Design the collar that passes a generator shaft's 250 kN to its thrust disc and serves as guide journal, for 15 kN sideways. 600 r/min, runaway 1,200.

Heights in mm from the collar's lower face:
- Disc, below a 2 mm insulating shim: 500 across, bore 260; six M12 screws in 17.6 insulating bushes and two 16 dowels, at radius 205.
- Guide pads: from 6 to 86, bored to radius 250.12; clearance 0.12.
- Fixed oil standpipe: 220 outside, 208 inside, top at 88, with a 236 ring round it at 68 to 72. Oil stands at 48.
- Shaft: 170.06, from 98 to 248, above a shoulder 180 across on which the collar sits; its key is 40 wide and stands out 9.
- On top: thrust ring, 240 across, four M10 at radius 103; speed wheel, two M12 at radius 134.
- Lid seal: bore 301, from 213 to 231; gap 0.5.

Pressure inside the standpipe and under the lid must stay equal. 50 a year.

The standpipe stands where a plain collar would be, so this one is a bell. Its hub grips the shaft above the pipe, and a thick skirt hangs round it. The skirt's bore of 250 clears the pipe's ring by 7, and the hub starts 10 above the pipe's rim.

Turned from solid, a 500 × 248 blank would weigh 380 kg, and less than half would remain. It is therefore cast steel, from a foam pattern.

The journal is 500 across. It reaches past the pads at both ends. A cone joins it to the 300 hub, which runs in the lid's seal.

Bore, journal and lower face are ground in one holding, since any runout would eat into the 0.12 clearance. The bore is 170, for a shrink fit.

Three 8 mm vents even out the pressure. They open at radius 99, within the standpipe's circle, away from oil on the skirt.

The model, in build123d:

```python
"""Thrust collar. Its lower face lies on z = 0; the heights among the constants count from 207 below it."""

import math
from build123d import *

BLIND = {4: 9, 5: 16, 6: 16, 8: 22, 10: 24, 12: 24}  # depth of a blind tapped hole
EYE_BOLT_HOLE_L = 28
EDGE = 1
BIG_EDGE = 2
COLLAR_BORE = 170
COLLAR_SEAT_Z = 305
COLLAR_TOP = 455
JOURNAL_R, JOURNAL_TOP, SKIRT_R, COLLAR_R, COLLAR_CONE_R, COLLAR_CONE_TOP, COLLAR_EYE_R = 250, 300, 125, 150, 180, 345, 134
SKIRT_CORNER = 5
SEAL_LEAD = 5
VENT_D, VENT_Z, VENT_L = 8, 341, 74
CONE_SLOPE = math.degrees(math.atan((COLLAR_CONE_R - COLLAR_R) / (COLLAR_CONE_TOP - JOURNAL_TOP)))
VENT_R = COLLAR_R + (COLLAR_CONE_TOP - VENT_Z) * math.tan(math.radians(CONE_SLOPE))
LOCK_SCREW_R = 103
COLLAR_KEY = dict(w=40, h=22, l=125, shaft=13, hub=9.4, z=380)  # DIN 6885 A
MIRROR_Z = 172
MIRROR_T = 33
SHIM_T = 2
COLLAR_Z = MIRROR_Z + MIRROR_T + SHIM_T
MIRROR_BOLT_R = 205
BUSH_D = 18
DOWEL_D = 16


def around(count, first=0):
    return [first + 360 * k / count for k in range(count)]


MIRROR_BOLT_AS = around(6, 30)
DOWEL_AS = around(2)
DIAGONAL_AS = around(4, 45)
EYE_BOLT_AS = around(2, 90)


def upright(angle, r=0, z=0, side=0):
    """A place with x pointing outward and z up."""
    return Rot(0, 0, angle) * Pos(r, side, z)


def outward(angle, r=0, z=0, side=0):
    """A place with z pointing outward and y up."""
    return upright(angle, r, z, side) * Plane.YZ.location


def circle_of(angles, r, z=0):
    return Locations(*[upright(a, r, z) for a in angles])


def section(*points, base=0):
    """The half section of a round piece from (radius, height) corners; base is the height of its origin."""
    with BuildSketch(Plane.XZ) as half:
        Polygon(*[(r, z - base) for r, z in points], align=None)
    return half.sketch


def vent_places():
    """Square to the collar's cone, with z pointing out of it."""
    return [outward(a, VENT_R, VENT_Z) * Rot(-CONE_SLOPE, 0, 0) for a in around(3, 60)]


bore = COLLAR_BORE / 2
with BuildPart() as collar:
    revolve(section((SKIRT_R, COLLAR_Z), (JOURNAL_R, COLLAR_Z), (JOURNAL_R, JOURNAL_TOP - BIG_EDGE), (JOURNAL_R - BIG_EDGE, JOURNAL_TOP),
                    (COLLAR_CONE_R, JOURNAL_TOP), (COLLAR_R, COLLAR_CONE_TOP), (COLLAR_R, COLLAR_TOP - SEAL_LEAD), (COLLAR_R - BIG_EDGE, COLLAR_TOP),
                    (bore, COLLAR_TOP), (bore, COLLAR_SEAT_Z + BIG_EDGE), (bore + EDGE, COLLAR_SEAT_Z), (SKIRT_R - SKIRT_CORNER, COLLAR_SEAT_Z),
                    (SKIRT_R, COLLAR_SEAT_Z - SKIRT_CORNER), base=COLLAR_Z), Axis.Z)
    Box(bore + COLLAR_KEY["hub"], COLLAR_KEY["w"], COLLAR_TOP - COLLAR_Z, align=(Align.MIN, Align.CENTER, Align.MIN), mode=Mode.SUBTRACT)
    with circle_of(MIRROR_BOLT_AS, MIRROR_BOLT_R):
        Hole(BUSH_D / 2)
    with circle_of(DOWEL_AS, MIRROR_BOLT_R):  # right through: the disc is reamed from above, together with the collar
        Hole(DOWEL_D / 2)
    with circle_of(DIAGONAL_AS, LOCK_SCREW_R, COLLAR_TOP - COLLAR_Z):
        Hole(10 / 2, BLIND[10])
    with circle_of(EYE_BOLT_AS, COLLAR_EYE_R, COLLAR_TOP - COLLAR_Z):
        Hole(12 / 2, EYE_BOLT_HOLE_L)
    with Locations((0, 0, -COLLAR_Z)), Locations(*vent_places()):  # even out the pressure; they open within the standpipe, clear of the oil that climbs the skirt
        Hole(VENT_D / 2, VENT_L)

result = collar.part
```
